- Job: centre a plastic adapter disc on a robot flange, and take the screw that draws a metal stem up against the disc from the other side.
- Datum: the flange face, z into the arm.
- Flange recess: 31.5 mm across, 6 mm deep.
- Disc: printed in PETG, 6 mm thick below the datum, with a 10 mm hole on the axis.
- Stem: its flat end, a 22 mm round with two flats 11 mm apart, sits in a pocket in the disc at z = -3 and has an M5 thread.
- Screw: M5 x 16 countersunk, fitted from the recess side and tightened dry to 2.5 N m. Nothing may touch the recess's floor.
- The joint must stay tight although the disc can creep.
- Ten needed a year.

A plastic disc under a tight screw creeps, so the clamping force has to pass through metal. The spigot is turned from 6061-T6 aluminium: a 31.45 mm head, 5.5 mm high, that fills the recess with 0.05 mm of play, and a knurled 10 mm pilot pressed into the disc.

The pilot is 2.99 mm long and the stem's end lies 3 mm down. The screw therefore has to squeeze the disc by 0.01 mm, which takes up all play, before stem and pilot meet. At 2.5 N m an M5 screw gives about 2.5 / (0.2 x 0.005) = 2,500 N. The stem's end bears on about 150 mm2 of PETG, 3 mm thick and with a modulus of about 2,000 MPa, so the squeeze takes 2,000 x 0.01 / 3 x 150 = 1,000 N and leaves 1,500 N on the metal. With a pilot of 2.95 mm the squeeze would take 5,000 N, twice what the screw gives: the metal would stay about 0.025 mm apart, and the joint would slacken as the disc creeps.

A printed web varies by more than 0.01 mm. Each pilot is therefore turned over-long, to 3.2 mm, then faced to end 0.01 mm short of the far side of its own disc's measured web, and chamfered last. The model below shows it for a 3 mm web. As the disc creeps, the metal takes over up to the whole 2,500 N. The pilot's end ring has about 41 mm2, so it sees at most 61 MPa, well within the alloy's strength.

An 11.3 mm countersink drops the screw's head just below the top face. A 0.5 mm chamfer leads the head into the recess, and another leads the pilot into its hole.

The part in CadQuery (millimetres):

```python
"""Spigot."""

import cadquery as cq

EDGE = 0.5
DISC_T = 6
KNURL = 0.08
SPIGOT_D, SPIGOT_H, PILOT_D = 31.45, 5.5, 10
M5_CLEAR = 5.5
M5_SINK_D = 11.3
HEAD_H = 3
NIP = 0.01  # the plastic is squeezed so far before the metal meets
PILOT_L = DISC_T - HEAD_H - NIP  # turned to 3.2, then faced to suit its own disc's measured web

# Centres the adapter in the flange's recess, and seats the screw that draws the stem up; its pilot is knurled
pilot = (PILOT_D + KNURL) / 2
result = (
    cq.Workplane("XZ")
    .polyline([
        (0, -PILOT_L),
        (pilot - EDGE, -PILOT_L),
        (pilot, EDGE - PILOT_L),
        (pilot, 0),
        (SPIGOT_D / 2, 0),
        (SPIGOT_D / 2, SPIGOT_H - EDGE),
        (SPIGOT_D / 2 - EDGE, SPIGOT_H),
        (0, SPIGOT_H),
    ])
    .close()
    .revolve(360, (0, 0, 0), (0, 1, 0))
    .faces(">Z")
    .workplane(origin=(0, 0, SPIGOT_H))
    .cskHole(M5_CLEAR, M5_SINK_D, 90)
)
```
